Design the axle for a planet gear. Needles run straight on it, so it is also the inner raceway: 18 mm across, under a cage 20 mm long.

It is fixed in two walls of a steel carrier. Measured from the floor of the front hole, which is closed but for a 6 mm knock-out hole that also lets the air out, the first wall ends at 7.6 mm, the second starts at 30.4 and ends at 38.5 mm, where a bearing ring later covers about half of the hole. Both holes are 17.97 mm. The pin goes in from the open end, last of all: through the rear wall, a loose washer of 18.2 mm bore, the needles, a second washer, and into the front hole, all unseen.

The planet loads it with 3.7 kN at peak, always from the side, in grease. It must not turn or creep out. Yearly need: 4,500.

Needles need a surface near 60 HRC, so the pin is 100Cr6, turned from bright bar, hardened through and ground centreless. One plain 18 mm diameter suits that grinding and serves as both raceway and press fit: in 17.97 mm holes it is 0.03 mm tight and cannot turn.

It is 38 mm long, which leaves 0.5 mm to the bearing ring. The hole's floor and that ring shut it in, so it needs no circlip or cross pin.

The front tapers from 18 to 16 mm over 2 mm. That nose finds the washers, the needles and the far hole without damaging them. Bending is mild: over 29 mm between the middles of the supports, 3,667 × 29 / 4 = 26.6 N m, or 46 MPa.

The part in FreeCAD (millimetres):

```python
"""Planet pin."""

import FreeCAD as App
import Part
from FreeCAD import Vector

LEAD = 0.5  # chamfer on the rear end
NEEDLE_CAGE = dict(bore=18, outer=24, width=20, needles=14)  # DIN 5405 K18x24x20, C 20 kN: 22,000 h at rated torque and speed
PIN_D = NEEDLE_CAGE["bore"]
PIN_L = 38
PIN_NOSE_D, PIN_NOSE_L = 16, 2  # finds the washers, the needles and the far hole

nose = Part.makeCone(PIN_NOSE_D / 2, PIN_D / 2, PIN_NOSE_L)
shank = Part.makeCylinder(PIN_D / 2, PIN_L - PIN_NOSE_L, Vector(0, 0, PIN_NOSE_L))
rear_edges = [e for e in shank.Edges if abs(e.CenterOfMass.z - PIN_L) < 1e-6]
shank = shank.makeChamfer(LEAD, rear_edges)
pin = nose.fuse(shank).removeSplitter()

result = pin
Part.show(result)
```
